This link joins the shoulder and elbow locks of a right-arm support, 30 a year. Datums are the shoulder axis and the link's outer face, x along the arm. A 36 mm shaft flange bears there, with four M4 on a 28 mm circle at 45° and two 4 mm dowels at y ±14. A 9 mm buffer at 27.5 mm radius, on a pin reaching 5.5 mm into the link, must stop the joint when it stands at 123° and 283° from x. The elbow member ends in a tongue from x 64 to its shoulder at 170, 23.9 mm wide and 5 mm thick, its underside 6 mm below the outer face, held by M4 screws at x 140 and 160. That is the shortest arm; the elbow member draws out by up to 70 mm, in steps of 10. A cover takes M3 screws at x 60, 122 and 142, y ±15.5, and a 3 mm lead runs from the shaft's bore under it. Loads are 29.4 N m in the link's plane and 6.4 N m of twist.

Tongue and buffer both need pockets in a stiff, flat piece, so the link is milled from 6061-T6 plate, 8 mm thick, in two set-ups.

A channel 24 mm wide and 6 mm deep guides the tongue with 0.1 mm of play and leaves a 2 mm floor. Its walls, 9 × 8 mm each, take the arm's moment, so the two M4 screws only fix the length and hold the tongue down against the twist. 6.4 N m over half the tongue's width, 12 mm, pulls each screw with about 270 N, which is little for an M4. Even with the full 29.4 N m at the first cover screws, the bending stress in the walls is only about 22 MPa. Twist shared by the two walls gives about 26 MPa. The channel's mouth is rounded to lead the tongue in, and the link stops at x 169.5, just short of the elbow member's shoulder.

The hub has a 34.5 mm radius, which leaves a 2 mm rim outside the buffer's track. That track is 10 mm wide and 6 mm deep, and its ends are the joint's stops. A second, shorter track only saves weight. Countersunk holes keep the hub's M4 heads flush on the wearer's side, and a 5 mm groove takes the lead from the shaft to the channel.

CAD program (build123d, mm):

```python
"""Right upper arm link. The shoulder axis is z, which points away from the wearer; the link's outer face lies at z = -1."""

import math
from functools import cache
from build123d import *

RIGHT = 1
NECK_DROP = 17
UPPER_ARM_L = 250
SHOULDER_RANGE = (-30, 130)
HANGING = 90 + NECK_DROP  # from the shoulder lock's neck to the hanging arm
CLEAR = {2.5: 2.9, 3: 3.4, 4: 4.5, 5: 5.5}
HEADS = {"ISO4762": {2.5: (4.5, 2.5), 3: (5.5, 3)}, "ISO10642": {3: (6.72, 1.86), 4: (8.96, 2.48)},
         "ISO7380": {2.5: (4.7, 1.4), 3: (5.7, 1.65), 4: (7.6, 2.2), 5: (9.5, 2.75)}, "TAPPING": {2.2: (4.2, 1.8), 2.9: (5.5, 2.4)}}
LEAD = 0.4  # lead-in chamfer
DOWEL_FIT = 0.02  # reamed under size for a pressed m6 dowel, over size where it slips in
NECK_W = 42
NECK_END = 80
POCKET_R = 3.2
LINK_GAP = 1
FLANGE_PCD = 28
STOP_R = 27.5
BUFFER_D = 9
LINK_HUB_R, LINK_T, SLIDE_START = 34.5, 8, UPPER_ARM_L - NECK_END
UPPER_END = SLIDE_START - 0.5
UPPER_CHANNEL, UPPER_FLOOR, UPPER_GROOVE, HUB_GROOVE, TRACK_DEPTH = (36, 24), 2, 5, 5, 6  # the channel's start and width
SLIDE_SCREWS = [(140, 0), (160, 0)]
SHOULDER_TRACKS = [[360 - HANGING - a for a in reversed(SHOULDER_RANGE)], (35, 95)]  # the buffer's track, and one that only lightens
COVER_SCREWS = [(x, y) for x in (60, 122, 142) for y in (-15.5, 15.5)]


def polar(r, angle):
    return (r * math.cos(math.radians(angle)), r * math.sin(math.radians(angle)))


def outline(corners, close=True):
    """A wire through (x, y) or (x, y, radius) corners."""
    spots, edges, ends = [Vector(*c[:2]) for c in corners], [], []
    for k, corner in enumerate(corners):
        here, radius = spots[k], corner[2] if len(corner) > 2 else 0
        if not radius:
            ends.append((here, None, here))
            continue
        back, on = (spots[k - 1] - here).normalized(), (spots[(k + 1) % len(spots)] - here).normalized()
        half = math.radians(back.get_angle(on)) / 2
        middle = here + (back + on).normalized() * (radius / math.sin(half) - radius)
        ends.append((here + back * (radius / math.tan(half)), middle, here + on * (radius / math.tan(half))))
    for k, (start, middle, end) in enumerate(ends):
        if middle is not None:
            edges.append(Edge.make_three_point_arc(start, middle, end))
        following = ends[(k + 1) % len(ends)][0]
        if (close or k < len(ends) - 1) and (following - end).length > 1e-6:
            edges.append(Edge.make_line(end, following))
    return Wire(edges)


def shape(corners):
    """The face inside such a wire, looking up."""
    face = Face(outline(corners))
    return face if face.normal_at().Z > 0 else -face


def above_and_below(half):
    return [*half, *[(c[0], -c[1], *c[2:]) for c in reversed(half)]]


def span(x0, x1, y0, y1, r=0):
    return shape([(x0, y0, r), (x1, y0, r), (x1, y1, r), (x0, y1, r)])


def corners_of(sketch, concave):
    """The sharp inside or outside corners of a sketch."""
    found = []
    for face in sketch.faces():
        for vertex in face.vertices():
            ways = [e.tangent_at(0) if (e.position_at(0) - Vector(vertex)).length < 1e-4 else -e.tangent_at(1)
                    for e in face.edges() if not e.is_closed and min((e.position_at(t) - Vector(vertex)).length for t in (0, 1)) < 1e-4]
            if len(ways) == 2 and ways[0].get_angle(ways[1]) < 175 and face.is_inside(Vector(vertex) + (ways[0] + ways[1]).normalized() * 0.05) != concave:
                found.append(vertex)
    return found


def turned(profile):
    """A body of revolution about z, from (radius, z) corners."""
    return Solid.revolve(Plane.XZ * shape(profile), 360, Axis.Z)


def bore(d, depth, both=False):
    """A bore from z = 0 down, with a lead-in at its mouth."""
    r = d / 2
    far = [(r, LEAD - depth), (r + LEAD, -depth)] if both else [(r, -depth)]
    return turned([(0, 0), (r + LEAD, 0), (r, -LEAD), *far, (0, -depth)])


def countersunk(d, depth):
    head, r = HEADS["ISO10642"][d][0] / 2 + 0.02, CLEAR[d] / 2
    return turned([(0, 0), (head, 0), (r, r - head), (r, -depth), (0, -depth)])


def sink(tool, places):
    """Takes the tool out of the part at each place."""
    with Locations(*places):
        add(tool, mode=Mode.SUBTRACT)


def down(z, points):
    return [Pos(x, y, z) for x, y in points]


def up(z, points):
    return [Pos(x, y, z) * Rot(180, 0, 0) for x, y in points]


def level(z):
    return Plane.XY.offset(z)


def handed(part, hand, plane=Plane.XZ):
    return part if hand == RIGHT else part.mirror(plane)


FLANGE_SCREWS = [polar(FLANGE_PCD / 2, a) for a in (45, 135, 225, 315)]
FLANGE_DOWELS = [(0, -FLANGE_PCD / 2), (0, FLANGE_PCD / 2)]


def stop_track(start, end):
    """The blind way of the buffer in a link's hub; its ends are the joint's stops."""
    room = math.degrees(0.5 / STOP_R)
    with BuildSketch() as track:
        SlotArc(Edge.make_circle(STOP_R, start_angle=start + room, end_angle=end - room), BUFFER_D + 1)
    return track.sketch


LINK_BACK = -LINK_GAP - LINK_T


def hub_holes():
    sink(countersunk(4, LINK_T), up(LINK_BACK, FLANGE_SCREWS))
    sink(bore(4 + DOWEL_FIT, LINK_T), down(-LINK_GAP, FLANGE_DOWELS))


def upper_channel():
    """The way of the elbow slide's tongue; its mouth is rounded, to lead the tongue in."""
    start, width = UPPER_CHANNEL
    return shape(above_and_below([(start, width / 2, POCKET_R + 1), (UPPER_END, width / 2, 3), (UPPER_END, NECK_W / 2), (UPPER_END + 10, NECK_W / 2)]))


@cache
def make_upper_arm_link(hand=RIGHT):
    with BuildPart() as link:
        with BuildSketch(level(-LINK_GAP)) as plan:
            Circle(LINK_HUB_R)
            add(span(0, UPPER_END, -NECK_W / 2, NECK_W / 2, 3))
            fillet(corners_of(plan.sketch_local, True), 20)
        extrude(amount=-LINK_T)
        for track in SHOULDER_TRACKS:
            extrude(level(-LINK_GAP) * stop_track(*track), TRACK_DEPTH, dir=(0, 0, -1), mode=Mode.SUBTRACT)
        with BuildSketch(level(-LINK_GAP)):
            add(upper_channel())
            add(span(-HUB_GROOVE, UPPER_CHANNEL[0] + 5, -UPPER_GROOVE / 2, UPPER_GROOVE / 2, UPPER_GROOVE / 2))
        extrude(amount=UPPER_FLOOR - LINK_T, mode=Mode.SUBTRACT)
        hub_holes()
        with Locations(*COVER_SCREWS):
            Hole(3 / 2)
        with Locations(*SLIDE_SCREWS):
            Hole(CLEAR[4] / 2)
    return handed(link.part, hand)


result = make_upper_arm_link()
```
